Two chains drive a robot arm's wrist from motors behind its shoulder. This part keeps fingers off them and leads a cable and an air tube, both 4 mm, up into the arm. Datum: the turret floor under the shoulder axis; x across, y back, z up.
- Chains at x = ±25, 7.9 wide, run from the shoulder axis (z 54) to sprockets at y 91.9; their outside radius there is 17.3.
- Motor brackets: feet from y 68 back, uprights from x = ±33, 78 high. Their screws, at x ±11, y 80 and 104, need a key from above.
- M4 threads in the floor: x ±9, y 61.5.
- Lines leave the floor at x ±25, y 61 and enter the arm at x ±35.
- The arm's round back sweeps 47.5 mm radius. At 31° past vertical its flat back lies 36 mm behind its centre line. Its side plates stand from x ±39 outward and sweep 50.8. Between them its back is slotted: x ±20 to ±30 for the chains, and x ±31.2 to ±39, up to 46 mm along the arm from the shoulder axis, for the lines and what holds them. With the arm at its lowest, 7° below level, this outer pair opens only from 17° above the horizontal, seen from the shoulder axis; below that the round back fills it.
- A cover hangs about 96 above the floor at y 92, behind a 115 wide opening.
- Indoors; 150 a year.

The only free floor is between the chains and in front of the brackets, so the hood stands on a hollow post 39 wide and 10.5 deep, which leaves 1.5 mm to each chain. From there a 2.5 mm roof runs back at 79 mm height and curves down behind the motor sprockets. Holes of 7.5 mm in it pass the key for all six screws.

The roof's front edge is cut back 3.5 over 6 mm. A square corner would stand 34.7 mm from the leaning arm's centre line, inside its 36; the bevel clears it by under 2 mm.

Between the arm's round back and the roof's front edge alone, a gap of about 16 mm would lie open over the chains, and they run only 5 mm below the roof's top. So the roof has a tongue over each chain, x 21 to 29, 5 mm thick from the roof's underside up, and forward to y 40. Its lower edge ends 45.9 mm from the shoulder axis, inside the arm's 47.5, and 1.8 mm above the chain; the slots in the arm's back let it pass with 1 mm on each side. The hood is set so that the tongues stand midway in the slots before its screws are tightened.

Between the tongues the gap stays open, because the leaning arm needs the room. It is still 13 mm wide at the chains' upper edges, so a finger slanted under a tongue can touch a chain's flat side, and arm and chain leave only 1 mm for a wall there. Outside each tongue another 10 mm lies open to the arm's side plate, and a slim finger can touch the chain's other flat side there. And as the arm leans back, it shuts the gap between the tongues to under 2 mm, and would crush a finger in it. Whether all this is accepted, or the arm runs only with hands kept out of reach, is the lead engineer's choice.

A fin 112 wide and 13 high closes the gap under the cover to about 4 mm. Each side carries a 4 mm groove with a 3.2 mm mouth, so that a line snaps in. The groove rises, then bends 62° toward the arm on a 20 mm radius. That brings the tips of the sides to 49.2 mm from the shoulder axis, 10° above the horizontal, where the outer slots are shut when the arm is at its lowest. There they are 1.7 mm clear of the arm's round back. A bend of 68° would leave only 0.3 mm, and the play of the screws and the print's tolerance can use that up. Post, roof, fin and undercut grooves in one piece would need a complicated mould; for 150 a year I print it in PA12.

CAD program (OpenSCAD, mm):

```openscad
// Chain hood. Stands on a post between the motor chains and roofs them in; its sides hold the gripper's lead and the air tube outside the chains.
// z = 0 is the bench; the turret floor, the brief's datum, is at z = 200.

$fn = 96;
eps = 0.05;

SHOULDER_Z = 254;  // bench to shoulder axis
CLEAR_4 = 4.5;
LEAD_D = 4;
FORK_FLOOR = 200;
RISER_AT = [25, 61];
// over the motor chains
CHAIN_HOOD_Y = [55.5, 66];
CHAIN_HOOD_R = [22.5, 25];
CHAIN_HOOD_HALF = 31.5;
CHAIN_HOOD_FOOT = 4;
CHAIN_HOOD_SCREW = [9, 61.5];
CHAIN_HOOD_FIN = [112, 4, 13];  // on its roof, shuts the gap under the guard: wide, thick, high
CHAIN_HOOD_BROW = [3.5, 6];  // leans back from the arm
CHAIN_HOOD_TONGUE = [25, 8, 40, 5];  // over each motor chain, through the slots in the arm's back: place across, width, y of its tip, thickness
// its sides lead the cables up and bend them toward the arm
NOSE_X = [32, 38];
NOSE_Z = [228, 248];
NOSE_R = 20;
NOSE_ANGLE = 62;
// a lead snaps into its groove, which grips it
LEAD_LANE = 35;
GROOVE_MOUTH = 3.2;
GROOVE_WALL = 2;
SHIELD_HALF = [17.5, 19.5];
SHIELD_WALL = 2;
CHAIN_P = 6.35;
WRIST_TEETH = 20;
MOTOR_TEETH = 14;
MOTOR_LINKS = 46;
BRACKET_SCREW = [11, 12];

function polar(r, degrees) = [r * cos(degrees), r * sin(degrees)];

function square_of(w, h, centre = [0, 0]) =
    [for (p = [[1, 1], [-1, 1], [-1, -1], [1, -1]]) centre + [p[0] * w / 2, p[1] * h / 2]];

function arc(r, start, end, centre) =
    let (n = ceil($fn * abs(end - start) / 360))
    [for (i = [0:n]) centre + polar(r, start + (end - start) * i / n)];

function pitch_radius(teeth) = CHAIN_P / 2 / sin(180 / teeth);

// Distance between two sprockets that a chain of so many pitches fits.
function centres(n1, n2, links) = refine(n1, n2, links, links * CHAIN_P / 3, 20);

function refine(n1, n2, links, c, rounds) =
    rounds == 0 ? c :
    let (a = asin((pitch_radius(n1) - pitch_radius(n2)) / c))
    refine(n1, n2, links,
           (links - n1 * (0.5 + a / 180) - n2 * (0.5 - a / 180)) * CHAIN_P / 2 / cos(a),
           rounds - 1);

GEARMOTOR_Y = centres(WRIST_TEETH, MOTOR_TEETH, MOTOR_LINKS);
BRACKET_HOLES = square_of(2 * BRACKET_SCREW[0], 2 * BRACKET_SCREW[1], [0, GEARMOTOR_Y]);
CHAIN_HOOD_HOLES = [for (side = [1, -1]) [side * CHAIN_HOOD_SCREW[0], CHAIN_HOOD_SCREW[1]]];
NOSE_CENTRE = [RISER_AT[1] - NOSE_R, NOSE_Z[1]];

front = CHAIN_HOOD_Y[0];
back = CHAIN_HOOD_Y[1];
inside = CHAIN_HOOD_R[0];
outside = CHAIN_HOOD_R[1];
top = SHOULDER_Z + outside;
lean = CHAIN_HOOD_BROW[0];
fall = CHAIN_HOOD_BROW[1];
wall = front + SHIELD_WALL;
floor_z = FORK_FLOOR + CHAIN_HOOD_FOOT;
roof = SHOULDER_Z + inside;

// Extrudes a side view, drawn in y and z, to both sides of x.
module across(half, x = 0) {
    translate([x, 0, 0])
        rotate([90, 0, 90])
            linear_extrude(height = 2 * half, center = true)
                children();
}

// A box centred in x, from y and z upward.
module block(size, y, z) {
    translate([-size[0] / 2, y, z]) cube(size);
}

// Drills down from the roof.
module hole(d, depth) {
    translate([0, 0, top - depth]) cylinder(d = d, h = depth + eps);
}

// A lead's way up the chain hood's side and forward into the arm.
module nose_band(width, over = 0) {
    polygon(concat(
        [[RISER_AT[1] - width / 2, NOSE_Z[0] - over],
         [RISER_AT[1] + width / 2, NOSE_Z[0] - over]],
        arc(NOSE_R + width / 2, 0, NOSE_ANGLE + over, NOSE_CENTRE),
        arc(NOSE_R - width / 2, NOSE_ANGLE + over, 0, NOSE_CENTRE)
    ));
}

module sides() {
    difference() {
        union() {
            block([2 * NOSE_X[1], back - front, top - NOSE_Z[0]], front, NOSE_Z[0]);
            across(NOSE_X[1]) nose_band(LEAD_D + 2 * GROOVE_WALL);
        }
        block([2 * NOSE_X[0], back + eps, roof - FORK_FLOOR], 0, FORK_FLOOR);
        for (side = [1, -1]) {
            across(LEAD_D / 2, side * LEAD_LANE) nose_band(LEAD_D, eps);
            across(LEAD_D / 2, side * NOSE_X[1]) nose_band(GROOVE_MOUTH, eps);
        }
    }
}

module post_and_sides() {
    difference() {
        union() {
            sides();
            block([2 * SHIELD_HALF[1], back - front, top - FORK_FLOOR], front, FORK_FLOOR);
        }
        across(SHIELD_HALF[0])
            polygon([[wall, floor_z], [back + eps, floor_z], [back + eps, roof],
                     [wall + lean, roof], [wall, roof - fall]]);
        across(NOSE_X[1] + eps)
            polygon([[front - lean * eps, top - fall - fall * eps],
                     [front + lean + lean * eps, top + fall * eps],
                     [front - lean * eps, top + fall * eps]]);
    }
}

// keeps fingers off the chains before the roof
module tongues() {
    for (side = [1, -1])
        translate([side * CHAIN_HOOD_TONGUE[0], 0, 0])
            block([CHAIN_HOOD_TONGUE[1], back - CHAIN_HOOD_TONGUE[2], CHAIN_HOOD_TONGUE[3]],
                  CHAIN_HOOD_TONGUE[2], roof);
}

module rolled_roof() {
    across(CHAIN_HOOD_HALF)
        polygon(concat(
            arc(outside, 0, 90, [GEARMOTOR_Y, SHOULDER_Z]),
            [[back - eps, top], [back - eps, roof]],
            arc(inside, 90, 0, [GEARMOTOR_Y, SHOULDER_Z])
        ));
}

difference() {
    union() {
        post_and_sides();
        tongues();
        rolled_roof();
        block(CHAIN_HOOD_FIN, GEARMOTOR_Y - CHAIN_HOOD_FIN[1], top);
    }
    for (p = CHAIN_HOOD_HOLES)
        translate(p) hole(CLEAR_4, top - FORK_FLOOR + eps);
    // for the hood's own screws, and for the key to all six
    for (p = concat(CHAIN_HOOD_HOLES, BRACKET_HOLES))
        translate(p) hole(7.5, outside / 2);
}
```
